A robot's forearm must roll 175° each way and then meet a hard stop. A pin on its gear wheel comes round and pushes a loose piece along a short curved slot, against a buffer. Design that loose piece. Heights count from the wheel's face.

- Pin: 10 mm across, on a 58 mm radius, 4.5 mm high.
- Slot in the fixed cover: 16 mm wide, on the same 58 mm radius, open toward the wheel. It spans heights 6 to 13 mm.
- Buffers: 16 mm across, one in each end of the slot, centred 26.2° either side of the middle.
- Force: 200 N m of drive torque at the pin, so 3.4 kN.
- It must slide freely in oil, and must not fall out or tip.
- 400 a year.

Pin and lug together take up about 10° either side of the slot's middle, so a fixed stop would end the roll at 170°. A 24 mm long body leaves 6° of travel to each buffer, which gives 176°.

The body is straight, 15 mm wide, in a 16 mm curved slot. With square corners it would reach a radius of 66.2 mm and jam on the outer wall at 66. Rounded by 3 mm, they clear it by 0.2 mm.

A lug 10 mm wide and 6 mm high hangs down to 0.5 mm above the wheel and overlaps the pin by 4 mm. The wheel itself keeps the slider in: it can drop only 0.5 mm, and its body then still fills the slot.

The pin's force acts 4 mm from the lug's root: 6 × 3,400 × 4 / (15 × 10²) = 54 MPa. Tempered 42CrMo4 bears that easily, and resists the pin's blows. It is milled from bar, and tumbled so that no edge catches.

CAD program (build123d, mm):

```python
"""Stop slider. The wheel turns about the x axis, and its face lies at x = 174: heights count from there, toward +x. The slot's middle lies toward +z."""

import math
from collections import namedtuple
from build123d import *

LEAD_IN = 0.5
ROLL_STOP_R = 58
SLIDER, SLIDER_LUG, SLIDER_SPAN, BUFFER = (24, 15), 10, (174.5, 186.9), (16, 7)
GEAR_ROOF = 180


def top(z):
    """Sketch plane with the coordinates x, y."""
    return Plane.XY.offset(z)


def side(y):
    """Sketch plane with the coordinates x, z."""
    return Plane.XZ.offset(-y)


def front(x):
    """Sketch plane with the coordinates y, z."""
    return Plane.YZ.offset(x)


def rounded(corners):
    """The wheels of a polygon with rounded corners."""
    corners = [(*c, 0)[:3] for c in corners]
    if sum(a[0] * b[1] - a[1] * b[0] for a, b in zip(corners, corners[1:] + corners[:1])) < 0:
        corners.reverse()
    wheels = []
    for before, (u, v, r), after in zip(corners[-1:] + corners, corners, corners[1:] + corners[:1]):
        back, on = Vector(before[0] - u, before[1] - v).normalized(), Vector(after[0] - u, after[1] - v).normalized()
        turn = on.cross(back).Z
        centre = Vector(u, v) + (back + on) * (r / abs(turn) if r else 0)
        wheels.append((centre.X, centre.Y, math.copysign(r, turn)))
    return wheels


def inset(wheels, by):
    return [(u, v, r - by) for u, v, r in wheels]


def sketch(plane, wheels):
    """The face inside a belt round the wheels."""
    if len(wheels) == 1:
        u, v, r = wheels[0]
        return plane * Face(Wire.make_circle(r, Plane((u, v, 0))))
    pairs = list(zip(wheels, wheels[1:] + wheels[:1]))
    ways = [math.atan2(b[1] - a[1], b[0] - a[0]) + math.asin((a[2] - b[2]) / math.dist(a[:2], b[:2])) for a, b in pairs]

    def touch(wheel, way):
        return wheel[0] + wheel[2] * math.sin(way), wheel[1] - wheel[2] * math.cos(way)

    edges = []
    for k, (a, b) in enumerate(pairs):
        if a[2]:
            wrap = (ways[k] - ways[k - 1]) % math.copysign(math.tau, a[2])
            edges.append(Edge.make_three_point_arc(touch(a, ways[k - 1]), touch(a, ways[k - 1] + wrap / 2), touch(a, ways[k])))
        edges.append(Edge.make_line(touch(a, ways[k]), touch(b, ways[k])))
    return plane * Face(Wire(edges))


def prism(view, wheels, start, end):
    return Solid.extrude(sketch(view(start), wheels), view(end).origin - view(start).origin)


VIEW = {"X": front, "Y": side, "Z": top}
WAY = {sign + axis: Vector(*[int(sign + "1") * (axis == a) for a in "XYZ"]) for sign in "+-" for axis in "XYZ"}


def seat(way, level, at=(0, 0)):
    """A place on a face that looks the given way; its z stands out of the face."""
    plane = VIEW[way[1]](level)
    return Location(Plane(plane.from_local_coords(tuple(at)), x_dir=plane.x_dir, z_dir=WAY[way]))


def spun(corners, axis="Z", at=(0, 0)):
    """A solid of revolution from the corners (radius, level, rounding) of its half section."""
    return seat("+" + axis, 0, at) * Solid.revolve(sketch(Plane.XZ, rounded(corners)), 360, Axis.Z)


Cut = namedtuple("Cut", "kind way level at d depth rise cored pitch", defaults=(0, 0, 0, 0, 0))


def pocketed(way, floor, wheels, rise=5):
    return Cut("pocket", way, floor, wheels, rise=rise)


def cutters(cut):
    """What a machined feature takes away."""
    r, point = cut.d / 2, math.tan(math.radians(20))
    if cut.kind in ("face", "pocket"):
        return [prism(VIEW[cut.way[1]], cut.at, cut.level, cut.level + int(cut.way[0] + "1") * cut.rise)]
    if cut.kind == "groove":
        outer, inner = [prism(VIEW[cut.way[1]], inset(cut.at, by), cut.level, cut.level - int(cut.way[0] + "1") * cut.depth) for by in (-r, r)]
        return [outer - inner]
    if cut.kind == "slot":  # an arc about the origin, between two places
        first, second = [Vector(p) for p in cut.at]
        with BuildSketch(VIEW[cut.way[1]](cut.level), mode=Mode.PRIVATE) as slot:
            SlotArc(Edge.make_three_point_arc(first, (first + second).normalized() * first.length, second), cut.d)
        return [Solid.extrude(slot.sketch.face(), -WAY[cut.way] * cut.depth)]
    if cut.kind == "spigot":
        corners = [(r, 0), (cut.cored / 2, 0), (cut.cored / 2, cut.rise), (r, cut.rise)]
    elif cut.kind in ("bore", "lead"):
        corners = [(0, 0), (r + LEAD_IN, 0), (r, -LEAD_IN), (r, -cut.depth)]
        corners += [(0, -cut.depth)] if cut.d > 12 else [(r - 0.1, -cut.depth), (r - 0.1, -cut.depth - 0.6), (0, -cut.depth - 0.6 - (r - 0.1) * point)]
    elif cut.kind in ("sink", "back"):
        corners = [(0, -cut.depth), (r, -cut.depth), (r, cut.rise), (0, cut.rise)]
    elif cut.kind == "drill":
        corners = [(0, 1), (r, 1), (r, -cut.depth), (0, -cut.depth - r * point)]
    else:
        core, deep = r - cut.pitch / 2, cut.depth + 2 * cut.pitch
        corners = [(0, 1), (r, 1), (r, -cut.depth), (core, -cut.depth), (core, -deep), (0, -deep - core * point)]
    tool = spun(corners)
    return [seat(cut.way, cut.level, at) * tool for at in cut.at]


def machine(cuts, place=Location()):
    """Cuts the features out of the part that is being built."""
    add([place * tool for cut in cuts for tool in cutters(cut)], mode=Mode.SUBTRACT)


def about(centre, points):
    return [(centre[0] + u, centre[1] + v) for u, v in points]


def four(width, height, centre=(0, 0)):
    return about(centre, [(u * width / 2, v * height / 2) for u, v in ((1, 1), (-1, 1), (-1, -1), (1, -1))])


def centred(width, height, radius=0, centre=(0, 0)):
    return rounded([(*p, radius) for p in four(width, height, centre)])


SLIDER_OUTLINE = centred(*SLIDER, 3, (0, ROLL_STOP_R - (BUFFER[0] - SLIDER[1]) / 2 + 0.15))
SLIDER_CUTS = [pocketed("-X", GEAR_ROOF + 0.5, centred(20, 28, 5, (way * (SLIDER_LUG / 2 + 10), ROLL_STOP_R)), 6) for way in (1, -1)]

with BuildPart() as slider:
    add(prism(front, SLIDER_OUTLINE, *SLIDER_SPAN))
    machine(SLIDER_CUTS)

result = slider.part
```
